Your piece is one half of a robot's upper arm, split at z = 0, with the shoulder axis at (0, 0) and the elbow axis at (0, 96).

Inside, a 45 x 25 x 35 mm servo has its output on the shoulder axis, 11 mm from its short end, its face at z = 22.5 and its long end toward 64° from x. Its four lugs take 2 mm screws, 2.5 mm in from its sides and ends. A 20 mm horn turns with the output and meets a fixed cheek at z = 29.

At the elbow the piece must reach round the forearm, whose side is at z = 30.7 and whose tail swings 43.6 mm about the axis. It bolts to a horn face at z = 31.4: four M3 threads on a 9.9 mm square and two 3 mm dowels at ±7.5 mm, turned 112° from x. A pilot 8.4 mm across stands 0.4 mm out of that face. A lid closes the outside at z = 38.7, with 2 mm screws at (−10.6, 81.1), (18, 92.7), (6, 40.2) and (35.7, 48.7).

The other half's 2 mm screws arrive at (32, 38), (15, 39) and (−7.8, −15.9). Either servo can stall at 2.9 N m. Yearly need: 3,000.

Splitting the arm on its mid-plane lets the crosswise servo drop in, and every feature then draws along z. That suits an ABS moulding with 2 mm walls.

The body's side lies at z = 28.3, 0.7 mm from the fixed cheek, with a 21 mm opening for the horn. The servo stands on four bosses under its lugs, and two 1.2 mm ribs take its flanks with 0.1 mm a side at its face, so the screws don't carry the torque alone. The body's top ends about 47 mm below the elbow, clear of the forearm's tail.

Above that only a cheek goes on, a shallow box with a 2.2 mm floor, thickened to 3.2 mm at the horn. At stall each dowel carries 2.9 / 0.015 = 193 N, or 20 MPa on 3 x 3.2 mm, half of what ABS yields at. The dowel holes are reamed to 2.98 mm for a tight fit. A 1.2 mm tongue locates the other half.

CAD program (CadQuery, mm):

```python
"""Upper arm horn half."""

from math import acos, atan2, cos, degrees, hypot, radians, sin, sqrt, tan
import cadquery as cq

UPPER_ARM_L = 96
WALL = 2
RIB = 1.2
DRAFT = 1  # outer skins
FINE = 0.6  # ribs, bosses and pockets
CHAMFER = 4.2
SEAM = 0.2  # shadow gap between two shells
TONGUE_H = 1.2
SKIN = 1  # wall left beside a tongue
PLAY = 0.1  # a side, between mouldings and what they locate
JOINT_GAP = 0.7  # between a link and its cheek
ST2_PILOT, ST2_BOSS = 1.6, 4
PILOT_DEPTH = 7.5
POST_Z = -TONGUE_H  # where the posts of two half shells meet
HORN_D, HORN_SQUARE, HORN_CLEAR, HORN_PILOT, HORN_FLOOR = 20, 9.9, 3.3, 8.4, 3.2
HORN_DOWEL, HORN_DOWEL_R = 3, 7.5
DOWEL_GRIP = 0.02
HORN_Z = 6.5
SERVO_LENGTH, SERVO_WIDTH, SERVO_HEIGHT, SERVO_NOSE = 45, 25, 35, 11
LUG_INSET = 2.5
SERVO_SINK = HORN_Z - JOINT_GAP  # the servo's face under the link's side
SHOULDER_INNER = 29
ELBOW_RADIUS, ELBOW_LENGTH, ELBOW_INNER, ELBOW_FACE = 20.5, 77.2, 31.4, 44
ELBOW_SCREWS = [(-9.8, 15.4), (-9.8, -15.4), (-54, 15.4), (-57.2, -15.4)]
COVER_T = 5.3
CHEEK_FLOOR = 2.2
UPPER_HALF = SHOULDER_INNER - JOINT_GAP
UPPER_R, KNEE_R = 24.6, 21.4
KNEE_BEND = 22
ELBOW_RISE = ELBOW_LENGTH - ELBOW_RADIUS
KNEE = (ELBOW_RISE * sin(radians(KNEE_BEND)), UPPER_ARM_L - ELBOW_RISE * cos(radians(KNEE_BEND)))
RIDGE = (10, 52, 11.6)  # x, y, r of the circle that the back face runs to
BROW = (32.6, 37.8, 8)  # x, y, r of the round between the front and the top
TOP_SLOPE = 4
J2_SERVO_ANGLE = degrees(atan2(KNEE[1], KNEE[0])) - 180
UPPER_SCREWS = [(32, 38), (15, 39), (-7.8, -15.9)]
ELBOW_SEAM = ELBOW_FACE - COVER_T
BRIDGE_Z = UPPER_HALF - CHAMFER - 0.5


def lean(height, draft=FINE):
    return abs(height) * tan(radians(draft))


def polar(r, angle, centre=(0, 0)):
    return centre[0] + r * cos(radians(angle)), centre[1] + r * sin(radians(angle))


def square(pitch):
    return [(x * pitch / 2, y * pitch / 2) for x in (1, -1) for y in (1, -1)]


def belt(*circles):
    """The outline that a belt takes round circles (x, y, r), listed anticlockwise."""
    pairs = list(zip(circles, circles[1:] + circles[:1]))
    normals = [degrees(atan2(b[1] - a[1], b[0] - a[0]) - acos((a[2] - b[2]) / hypot(b[0] - a[0], b[1] - a[1]))) for a, b in pairs]
    outline = cq.Workplane("XY").moveTo(*polar(circles[0][2], normals[-1], circles[0]))
    for k, (a, b) in enumerate(pairs):
        start, sweep = normals[k - 1], (normals[k] - normals[k - 1]) % 360
        outline = outline.threePointArc(polar(a[2], start + sweep / 2, a), polar(a[2], start + sweep, a))
        if k < len(pairs) - 1:
            outline = outline.lineTo(*polar(b[2], normals[k], b))
    return outline.close()


def plate(x0, x1, y0, y1, grow=0):
    return cq.Workplane("XY").moveTo((x0 + x1) / 2, (y0 + y1) / 2).rect(x1 - x0 + 2 * grow, y1 - y0 + 2 * grow)


def drafted(outline, z0, z1, draft=0):
    """The outline drawn from z0 to z1, up or down; it narrows on its way by the draft."""
    solid = outline.extrude(abs(z1 - z0), taper=draft)
    if z1 < z0:
        solid = solid.mirror("XY")
    return solid.translate((0, 0, z0))


def pin(d, z0, z1, at=(0, 0), grow=0):
    """A round boss or hole that is d across at z0 and widens toward z1 by the draft."""
    h = abs(z1 - z0)
    base, way = cq.Vector(at[0], at[1], z0), cq.Vector(0, 0, 1 if z1 > z0 else -1)
    if grow:
        return cq.Workplane(obj=cq.Solid.makeCone(d / 2, d / 2 + lean(h, grow), h, base, way))
    return cq.Workplane(obj=cq.Solid.makeCylinder(d / 2, h, base, way))


def pilot(d, mouth, floor, at):
    """A drafted hole for a thread-forming screw."""
    return pin(d - lean(mouth - floor), floor, mouth, at, FINE)


def rib(x0, x1, y0, y1, tip, root):
    """A rib or pocket that has these sizes at its tip and widens toward its root."""
    return drafted(plate(x0, x1, y0, y1, grow=lean(root - tip)), root, tip, FINE)


def web(a, b, width, tip, root):
    """A rib with round ends from a to b."""
    r = width / 2 + lean(root - tip)
    return drafted(belt((*a, r), (*b, r)), root, tip, FINE)


def slab(outline, z0, z1, edge):
    """A drafted slab whose outer edge is chamfered."""
    return drafted(outline, z0, z1, DRAFT).faces(">Z").edges().chamfer(edge)


def inner_edge(edge, wall):
    return edge - wall * (2 - sqrt(2))


def cheek_outline(z, inset=0):
    """The outline at z, drawn in by inset."""
    r = ELBOW_RADIUS - inset - (z - ELBOW_INNER) * tan(radians(DRAFT))
    return belt((0, 0, r), (-ELBOW_RISE, 0, r))


def toward_wall(at):
    """The point of the cheek's wall that lies nearest to a screw."""
    reach = ELBOW_RADIUS - WALL / 2
    return at[0], reach if at[1] > 0 else -reach


def cheek_room():
    """The pocket under a cover, with the cover's bosses left standing."""
    top, floor = ELBOW_SEAM, ELBOW_INNER + CHEEK_FLOOR
    room = drafted(cheek_outline(top, WALL), top, floor, FINE)
    room = room.cut(pin(HORN_D + 2 * WALL, ELBOW_INNER + HORN_FLOOR, floor, grow=FINE))
    for at in ELBOW_SCREWS:
        room = room.cut(web(at, toward_wall(at), ST2_BOSS, top, floor))
    return room


def cheek_holes():
    """Pilots of the cover's screws, and the horn's bolt circle and dowel holes."""
    top, inner = ELBOW_SEAM, ELBOW_INNER - PLAY
    holes = [pilot(ST2_PILOT, top, ELBOW_INNER + SKIN + 0.1, at) for at in ELBOW_SCREWS]
    holes += [pin(HORN_DOWEL - DOWEL_GRIP, inner, top, (s * HORN_DOWEL_R, 0)) for s in (1, -1)]
    holes += [pin(HORN_CLEAR, inner, top, at) for at in square(HORN_SQUARE)]
    return holes + [pin(HORN_PILOT + 2 * PLAY, inner, top)]


def lugs():
    return [(x, s * (SERVO_WIDTH / 2 - LUG_INSET)) for x in (SERVO_NOSE - LUG_INSET, SERVO_NOSE - SERVO_LENGTH + LUG_INSET) for s in (1, -1)]


def servo_seat(half):
    """Four bosses under the servo's lugs and two ribs that take its flanks."""
    face, root = half - SERVO_SINK, half + 4
    front, back = (
        rib(x - RIB / 2, x + RIB / 2, -45, 45, face - SERVO_HEIGHT / 2, root)
        for x in (-HORN_D / 2 - 3.5, SERVO_NOSE - SERVO_LENGTH + 3 * LUG_INSET + 0.5)
    )
    seat = front.union(back).cut(rib(-60, 60, -SERVO_WIDTH / 2 - PLAY, SERVO_WIDTH / 2 + PLAY, face + SEAM, -1))
    for at in lugs():
        seat = seat.union(pin(ST2_BOSS + 0.4, face, root, at, FINE))
    return seat


def servo_holes(half):
    face = half - SERVO_SINK
    return [pin(HORN_D + 1, face, half), *(pilot(ST2_PILOT, face, half - SKIN - 0.1, at) for at in lugs())]


def on_elbow(part):
    """From the elbow cheek's frame to the upper arm's."""
    return part.rotate((0, 0, 0), (0, 0, 1), 90 + KNEE_BEND).translate((0, UPPER_ARM_L, 0))


def on_j2(part):
    return part.rotate((0, 0, 0), (0, 0, 1), J2_SERVO_ANGLE)


def upper_outline(inset):
    return belt(*((x, y, r - inset) for x, y, r in ((0, 0, UPPER_R), (*KNEE, KNEE_R), RIDGE)))


def stump_outline(inset):
    """All that lies under the body's top, which is cut away for the forearm's tail."""
    x, y, r = BROW
    return belt((x, y, r - inset), (-90, y + lean(x + 90, TOP_SLOPE), r - inset), (-90, -90, r - inset), (x, -90, r - inset))


def upper_stump():
    """The top is drawn by the core, so it rises toward the cheek."""
    return drafted(stump_outline(-lean(ELBOW_INNER, DRAFT)), ELBOW_INNER, 0, DRAFT)


def upper_room(wall):
    start = -2 * TONGUE_H
    return (
        slab(upper_outline(wall - lean(start, DRAFT)), start, UPPER_HALF - wall, inner_edge(CHAMFER, wall))
        .union(on_elbow(drafted(cheek_outline(BRIDGE_Z - 4, wall + 0.4), BRIDGE_Z - 4, ELBOW_INNER + WALL - wall, DRAFT)))
        .intersect(drafted(stump_outline(wall), start, ELBOW_INNER + WALL, FINE))
    )


room = upper_room(WALL)
for at in UPPER_SCREWS:
    room = room.cut(pin(ST2_BOSS, POST_Z, ELBOW_INNER + 1, at, FINE))
room = room.cut(on_j2(servo_seat(UPPER_HALF)))

tongue = drafted(upper_outline(SKIN + PLAY), SEAM, -TONGUE_H).intersect(drafted(stump_outline(SKIN + PLAY), SEAM, -TONGUE_H))

half = (
    slab(upper_outline(0), SEAM / 2, UPPER_HALF, CHAMFER)
    .union(on_elbow(drafted(cheek_outline(BRIDGE_Z), BRIDGE_Z, ELBOW_SEAM, DRAFT)))
    .cut(drafted(plate(-80, 80, -80, 140), 0, ELBOW_INNER).cut(upper_stump()))
    .union(tongue)
    .cut(room)
    .cut(on_elbow(cheek_room()))
)

holes = [on_elbow(hole) for hole in cheek_holes()]
holes += [pilot(ST2_PILOT, POST_Z, POST_Z + PILOT_DEPTH, at) for at in UPPER_SCREWS]
holes += [on_j2(hole) for hole in servo_holes(UPPER_HALF)]
for hole in holes:
    half = half.cut(hole)

result = half
```
